Guided vehicles read magnetic tape and radio tags through openings in their floor. This bracket hangs one sensor in such an opening.

- Datum: top of the floor plate, in the middle of the opening. The floor's top is 36 mm above the ground.
- The opening is 171 mm long. M5 threads lie on its long centreline, 106.5 mm either side of the middle.
- The sensor is 165 x 30 x 25 mm. Two M4 threads in its top are 70 mm either side of the middle, and a 12 mm lead leaves the top between them.
- Its underside belongs 27 mm above the ground.
- Nothing near it may distort the tape's field.
- It must come out from above, as the vehicle can't easily be turned over.
- Make 60 a year.

Steel round a magnetic sensor would bend the field it reads, so the bracket is 5052 aluminium, which also folds without cracking. A simple hat shape does the job: two feet on the floor, and a bridge from which the sensor hangs.

The sensor's underside must be 9 mm below the floor's top, and it is 25 mm high, so the bridge's underside is 16 mm up. With 2 mm sheet the hat is 18 mm high. It is 185 mm long outside, which leaves 8 mm at each end of the sensor and sets the legs down beyond the opening. At 36 mm wide it covers the sensor's 30 mm.

Each foot is 22 mm long with one M5 hole. Two 4.5 mm holes in the bridge take the sensor's screws, and a 14 mm hole lets the lead through. Every screw is reached from above. The blank is laser cut and gets four bends.

CAD program (FreeCAD, mm):

```python
"""Sensor bracket."""

import FreeCAD as App
import Part
from FreeCAD import Vector

SENSOR_HAT = (185, 36, 18, 22, 2)
SENSOR_SCREWS = [(-70, 0), (70, 0)]
SENSOR_LEAD = 14
M4 = 4
M5 = 5
CLEAR = {4: 4.5, 5: 5.5}


def rods(d, start, end, at):
    """Cylinders from start to end along Z; at gives their places in x, y."""
    return [Part.makeCylinder(d / 2, end - start, Vector(x, y, start)) for x, y in at]


def edges_at(shape, places):
    """The edges along Y through the given places in x, z."""
    return [e for e in shape.Edges if any(e.CenterOfMass.isEqual(Vector(x, 0, z), 1e-4) for x, z in places)]


def hat_bolts(hat):
    """Where a hat's feet are screwed down."""
    length, _, _, foot, _ = hat
    return [(s * (length / 2 + foot - 8), 0) for s in (-1, 1)]


def hat_bracket(hat, screw, *top_holes):
    """A bracket with two feet, its length along X; top_holes are pairs of a diameter and its places."""
    length, width, high, foot, t = hat
    outer = length / 2
    inner = outer - t
    end = outer + foot

    underside = [(-end, 0), (-inner, 0), (-inner, high - t), (inner, high - t), (inner, 0), (end, 0)]
    top = [(end, t), (outer, t), (outer, high), (-outer, high), (-outer, t), (-end, t)]
    points = [Vector(x, -width / 2, z) for x, z in underside + top]
    section = Part.Face(Part.makePolygon(points + points[:1]))
    bracket = section.extrude(Vector(0, width, 0))

    # the bends: inside radius t, outside radius 2 t
    inside = [(s * x, z) for s in (-1, 1) for x, z in ((outer, t), (inner, high - t))]
    outside = [(s * x, z) for s in (-1, 1) for x, z in ((inner, 0), (outer, high))]
    bracket = bracket.makeFillet(t, edges_at(bracket, inside))
    bracket = bracket.makeFillet(2 * t, edges_at(bracket, outside))

    holes = rods(CLEAR[screw], 0, t, hat_bolts(hat))
    for d, places in top_holes:
        holes += rods(d, high - t, high, places)
    return bracket.cut(holes)


result = hat_bracket(SENSOR_HAT, M5, (CLEAR[M4], SENSOR_SCREWS), (SENSOR_LEAD, [(0, 0)]))
Part.show(result)
```
